- Passes the drain of a chiller's water tank through the cabinet's end panel.
- Positions count from the panel's outer face, on one axis.
- Behind: an elbow with an Rp1/2 female thread, its face at 24 mm, takes 11 mm of thread. It must come off for service.
- In front: a pipe stub with an R1/2 taper thread, 11 mm of it screwed in, has its inner end 1 mm in front of the face. The user may replace it.
- The panel has a 29 mm hole. A flange, 5 mm thick with a 28.2 mm bore, lies against its back at 2.5 to 7.5 mm; it is joined to the socket for good and takes all twist.
- Tank water at about 0.05 bar. The hose fittings upstream have a 9.5 mm bore.
- Needed: 600 a year.

Both neighbours screw on and off, so this piece has a female thread outside and a male one inside. It is turned from stainless 304 bar, the female end first, and is then welded to its flange.

- **Collar.** It is 28 mm in diameter and 24 mm long, half of it in front of the panel. It fills the flange's bore, and 4.5 mm stands out behind the flange for the weld.
- **Female end.** 12 mm of Rp1/2 thread takes the stub's 11 mm, with a 4 mm relief behind. The wall round it is 3.5 mm. The wide bore ends 8 mm before the collar does, so the step down to the narrow shank stays solid.
- **Male end.** The shank ends 35 mm behind the face, which puts 11 mm of thread into the elbow. The R1/2 taper thread is 13 mm long and seals with tape.
- **Bore.** At 14.9 mm it is wider than the 9.5 mm fittings before it, so it does not slow the draining.

CAD program (OpenSCAD, mm):

```openscad
// Drain socket.

$fn = 96;

G12 = 20.955;
HALF_L = 515;
DRAIN_SOCKET_D = 28;
SOCKET_OUT = 12;
THREAD_RELIEF = 4;
SMALL_BORE = 14.9;  // 1/2 inch pipe, ISO 1127
LEAD_IN = 1.2;  // chamfer down to the thread's root
ENGAGE = 11;
ELBOW = 25;  // centre to face
GATE_Y = -466;
DRAIN_SOCKET_IN = HALF_L + GATE_Y - ELBOW + ENGAGE;

// A profile of [diameter, z] corners, revolved about z.
module turn(corners) {
    rotate_extrude()
        polygon([for (c = corners) [c[0] / 2, c[1]]]);
}

deep = SOCKET_OUT - ENGAGE - 1 - THREAD_RELIEF;

turn([
    [SMALL_BORE, -DRAIN_SOCKET_IN],
    [G12 - 2 * LEAD_IN, -DRAIN_SOCKET_IN],
    [G12, LEAD_IN - DRAIN_SOCKET_IN],
    [G12, -12],
    [DRAIN_SOCKET_D, -12],
    [DRAIN_SOCKET_D, SOCKET_OUT - 1],
    [DRAIN_SOCKET_D - 2, SOCKET_OUT],
    [G12, SOCKET_OUT],
    [G12, deep],
    [SMALL_BORE, deep]
]);
```
